- This part closes the gearbox of a robot vacuum's drive wheel and carries the pivot on which the gearbox swings 28°.
- Datum: pivot axis, on the joint face with the gear case; x toward the axle, z outward.
- Case rim: arcs of radius 15 at x 0 and 21.8 at x 55.8, joined by tangents. Holes of 1.75 at (−3.4, ±19.2) and (73.0, ±17.2).
- Pivot bearings in the body: 10.6 bore at z 7 to 9.7, 10.2 bore from z 27.5 outward.
- Axle: 5 mm at x 55.8, in a 5 x 9 x 5 bush that this part holds. Gears end at z 4.35, the one at x 15 at z −2.05.
- Gear pins, 2 mm: at x 15 ending at z 3.9, at x 33 ending at z 8.2.
- The wheel turns from z 7.5. It is hollow inside radius 26.2, with its hub face at z 12.
- A switch lever reaches in to z 0.6 and is pressed at (−3.4, ±19.2) near full drop.
- Load at the wheel, z 16.5: 10 N, shocks of 60 N. The arm's stop is near z 1.5.
- Dusty; 200,000 a year, one part for left and right.

Left and right gearboxes are mirrored, so I make the cover symmetrical about the line from pivot to axle. One mould then serves both.

The pivot is a hollow trunnion, 10.3 mm at its root and 23 mm long, moulded in one with the cover. The wheel's plane falls between its two bearings. A 60 N shock acts 15 mm outside the arm's stop: 60 × 15 = 900 N mm, or 900/92 = 10 MPa in the trunnion. PC-ABS takes that and is tough enough for knocks.

The bush sits in a 13.2 mm boss that reaches into the wheel's hollow and ends 0.7 mm short of its hub. Blind seats of 2.04 mm hold the outer ends of both gear pins. Walls and roof are 2 mm.

Four ears take 2.2 mm screws. The two near the pivot are 4.5 mm thick, which gives the switch lever a face to land on. Injection moulded, parted at the rim.

The part in CadQuery (millimetres):

```python
"""Arm cover. The joint face with the gear case lies at z = 13 here, so every z is 13 more than in the brief."""

import math
import cadquery as cq

LEAN = math.tan(math.radians(0.6))  # draft of hidden walls, ribs and bosses
SIDES = (1, -1)  # either side of the line from pivot to axle
SMALL_CLEAR = 2.4
SEAT_LAND = 3
BUSH_GRIP = 0.08  # each bush also lies between its shoulder and a gear
PIN_SEAT = 2.04
WHEEL_STAGES = [(0.5, 12, 48), (0.6, 12, 48), (0.8, 12, 45)]  # module, pinion, wheel: 60 to 1
ARM_STEPS = [m * (a + b) / 2 for m, a, b in WHEEL_STAGES]
ARM = sum(ARM_STEPS)
ARM_SPLIT = 13
ARM_W = 19.5
ARM_WALL = 2
ARM_NOSE_R = 15
ARM_END_R = 21.8
EAR_D, EAR_T, NOSE_EAR_T, NOSE_EAR_R, NOSE_EAR_ANGLE, END_EAR_R, END_EAR_ANGLE = 5.4, 3.2, 4.5, 19.5, 100, 24.3, 45
TRUNNION_D, TRUNNION_END = 10.3, 42.5
AXLE_D = 5
AXLE_BUSH = (5, 9, 5)


def polar(r, angle, x=0, y=0):
    return x + r * math.cos(math.radians(angle)), y + r * math.sin(math.radians(angle))


def outline(corners, grow=0, z=0):
    """The line that a belt takes round the two corner arcs, grown outward."""
    (ax, ay, ar), (bx, by, br) = corners
    along = math.degrees(math.atan2(by - ay, bx - ax))
    spread = math.degrees(math.acos((ar - br) / math.dist((ax, ay), (bx, by))))
    a = lambda angle: polar(ar + grow, along + angle, ax, ay)
    b = lambda angle: polar(br + grow, along + angle, bx, by)
    return (
        cq.Workplane("XY", origin=(0, 0, z))
        .moveTo(*a(spread))
        .threePointArc(a(180), a(-spread))
        .lineTo(*b(-spread))
        .threePointArc(b(0), b(spread))
        .close()
        .val()
    )


def pad(corners, z0, z1, grow=0):
    """A drafted pad: true to its outline at z0, narrowing by LEAN toward z1."""
    return cq.Solid.makeLoft([outline(corners, grow, z0), outline(corners, grow - LEAN * abs(z1 - z0), z1)], True)


def cone(at, d, z0, z1, lean=LEAN):
    """A drafted boss or bore, d across at z0, narrowing by lean toward z1."""
    high = abs(z1 - z0)
    return cq.Solid.makeCone(d / 2, d / 2 - lean * high, high, cq.Vector(*at, z0), cq.Vector(0, 0, z1 - z0))


def bore(at, d, z0, z1, lead=0.3):
    """A straight hole from its mouth at z0 to z1, with a lead-in chamfer."""
    return ring([(0, z0), (d / 2 + lead, z0), (d / 2, z0 + math.copysign(lead, z1 - z0)), (d / 2, z1), (0, z1)], at)


def seat(at, d, z0, z1):
    """A press seat: a long taper from its mouth at z0 leads into a straight land that grips."""
    way = math.copysign(1, z1 - z0)
    return ring([(0, z0), (d / 2 + 0.4, z0), (d / 2 + 0.1, z0 + 0.3 * way), (d / 2, z1 - SEAT_LAND * way), (d / 2, z1), (0, z1)], at)


def ring(profile, at=(0, 0)):
    """A profile of (radius, z) points revolved about an upright axis."""
    return cq.Workplane("XZ", origin=(*at, 0)).polyline(profile).close().revolve(360, (0, 0, 0), (0, 1, 0))


ARM_PLAN = [(0, 0, ARM_NOSE_R), (ARM, 0, ARM_END_R)]
GEAR_PINS = [(ARM_STEPS[0], 0), (ARM_STEPS[0] + ARM_STEPS[1], 0)]
AXLE_AT = (ARM, 0)
ARM_EARS = [(polar(NOSE_EAR_R, s * NOSE_EAR_ANGLE), polar(ARM_NOSE_R - 1, s * NOSE_EAR_ANGLE)) for s in SIDES] + [
    (polar(END_EAR_R, s * END_EAR_ANGLE, ARM), polar(ARM_END_R - 1, s * END_EAR_ANGLE, ARM)) for s in SIDES
]
PIN_END_PLAY = 0.2
FIRST_PIN, SECOND_PIN = (0.9, 16), (1.2, 20)  # foot and length
THIRD_Z = 11.1
ARM_CEILING = ARM_W - ARM_WALL
COVER_EARS = (NOSE_EAR_T, NOSE_EAR_T, EAR_T, EAR_T)


def make_arm_cover():
    boss_end = ARM_CEILING + AXLE_BUSH[2] + 1.8
    cover = cq.Workplane(obj=pad(ARM_PLAN, ARM_SPLIT, ARM_W))
    for (p, q), t in zip(ARM_EARS, COVER_EARS):
        cover = cover.union(cone(p, EAR_D, ARM_SPLIT, ARM_SPLIT + t))
        cover = cover.union(pad([(*p, EAR_D / 2 - 0.1), (*q, 4.2)], ARM_SPLIT, ARM_SPLIT + t))
    cover = (
        cover.union(cone((0, 0), TRUNNION_D, ARM_W, TRUNNION_END, LEAN * 0.9))
        .union(cone(AXLE_AT, 13.2, ARM_W, boss_end))
        .union(cone(GEAR_PINS[1], 5, ARM_W, sum(SECOND_PIN) + 1.3))
        .cut(pad(ARM_PLAN, ARM_SPLIT, ARM_CEILING, -ARM_WALL))
        .union(cone(GEAR_PINS[0], 5.6, ARM_CEILING, THIRD_Z))
    )
    for p, z, pin in zip(GEAR_PINS, (THIRD_Z, ARM_CEILING), (FIRST_PIN, SECOND_PIN)):
        cover = cover.cut(bore(p, PIN_SEAT, z, sum(pin) + PIN_END_PLAY))
    cover = (
        cover.cut(seat(AXLE_AT, AXLE_BUSH[1] - BUSH_GRIP, ARM_CEILING, ARM_CEILING + AXLE_BUSH[2]))
        .cut(cone(AXLE_AT, AXLE_D + 0.7, ARM_CEILING, boss_end))
        .cut(cone((0, 0), TRUNNION_D - 4, ARM_CEILING, TRUNNION_END - 2))
    )
    for p, _ in ARM_EARS:
        cover = cover.cut(cone(p, SMALL_CLEAR, ARM_SPLIT, ARM_W, -LEAN))
    return cover


result = make_arm_cover()
```
